Two shallow pine trays fold through 180 degrees on two small hinges; I need the leaf, four to a box, 120,000 a year. The pin is 1.2 mm steel wire, 18 mm long between heads of 2 mm. Its axis lies on the seam, exactly level with the rims, and the rims must touch when the box is shut. The rails are 9 mm thick and can be recessed to suit.

One leaf goes on each tray, and the two on a pin must also keep the trays from sliding along it. When somebody presses the open box past flat, each hinge sees 154 N, pulling its leaves apart square to the pin. Nothing may stand above the rim except what surrounds the pin. It lives indoors, with damp hands now and then.

The 154 N pull tries to uncurl the knuckles, so that load picks the material: quarter-hard 304 stainless strip, 0.6 mm thick, with 515 MPa yield. Each leaf has two knuckles, the narrower 4.3 mm wide. The pull acts at the hinge's middle, 2.25 mm from the middle of the narrower knuckle and 6.8 mm from that of the other, so the narrower takes 154 x 6.8 / 9.05 = 116 N. At 1 mm from the strip's middle, bending and pull come to about 490 MPa in the flat strip, barely under yield. Where the curl begins, its tight radius raises this to about 610 MPa on the inside, so the skin yields there. To open the curl, the strip must yield right through, which takes 515 x 4.3 x 0.6² / 4 = 199 N mm against the 116 N mm here, so it holds. Stainless also needs no plating against damp hands.

The knuckles are rolled through 290 degrees to a 1.4 mm bore, 0.2 mm over the pin, which gives an outer radius of 1.3 mm. They are staggered, so a second leaf turned half round meshes with 0.2 mm gaps. One progressive die therefore makes all four, and the meshed knuckles stop the trays from sliding.

The leaf is 18 mm long and reaches 7.5 mm from the pin, inside the 9 mm rail. Two holes, 11.4 mm apart, are countersunk to 4 mm so that the screw heads lie flush.

CAD program (FreeCAD, mm):

```python
"""Hinge leaf."""

import FreeCAD as App
import Part
from FreeCAD import Vector

HINGE_L, LEAF_W, LEAF_T = 18, 7.5, 0.6
HINGE_PIN_D, PIN_PLAY = 1.2, 0.2
HINGE_BORE = HINGE_PIN_D + PIN_PLAY
KNUCKLE_R = HINGE_BORE / 2 + LEAF_T  # also the depth of the recess, so that the pin lies at rim level
KNUCKLE_GAP, CURL = 0.2, 290
KNUCKLES = [(-HINGE_L / 2, -HINGE_L / 4 - KNUCKLE_GAP / 2), (KNUCKLE_GAP / 2, HINGE_L / 4 - KNUCKLE_GAP / 2)]
LEAF_EDGE = KNUCKLE_R + 0.15
LEAF_HOLES = [(x, -4.6) for x in (-5.7, 5.7)]
SCREW_HEAD = 4
SCREW_HOLE = 3.2  # the heads lie flush: their cones pass the leaf, into a countersink of this size in the rail


def make_curl(x0, x1, radius, thickness, angle):
    """A strip's end from x0 to x1, rolled up from y = 0 to that outer radius."""
    section = Part.makePolygon([
        Vector(x0, 0, 0),
        Vector(x0, 0, thickness),
        Vector(x1, 0, thickness),
        Vector(x1, 0, 0),
        Vector(x0, 0, 0),
    ])
    return Part.Face(section).revolve(Vector(0, 0, radius), Vector(1, 0, 0), angle)


leaf = Part.makeBox(HINGE_L, LEAF_W - LEAF_EDGE, LEAF_T, Vector(-HINGE_L / 2, -LEAF_W, 0))
for x, y in LEAF_HOLES:
    leaf = leaf.cut(Part.makeCylinder(SCREW_HOLE / 2, LEAF_T + 2, Vector(x, y, -1)))
    # 90 degree countersink, as deep as its radius
    leaf = leaf.cut(Part.makeCone(0, SCREW_HEAD / 2, SCREW_HEAD / 2, Vector(x, y, LEAF_T - SCREW_HEAD / 2)))

for x0, x1 in KNUCKLES:
    strip = Part.makeBox(x1 - x0, LEAF_EDGE, LEAF_T, Vector(x0, -LEAF_EDGE, 0))
    leaf = leaf.fuse(strip).fuse(make_curl(x0, x1, KNUCKLE_R, LEAF_T, CURL))

result = leaf.removeSplitter()
Part.show(result)
```
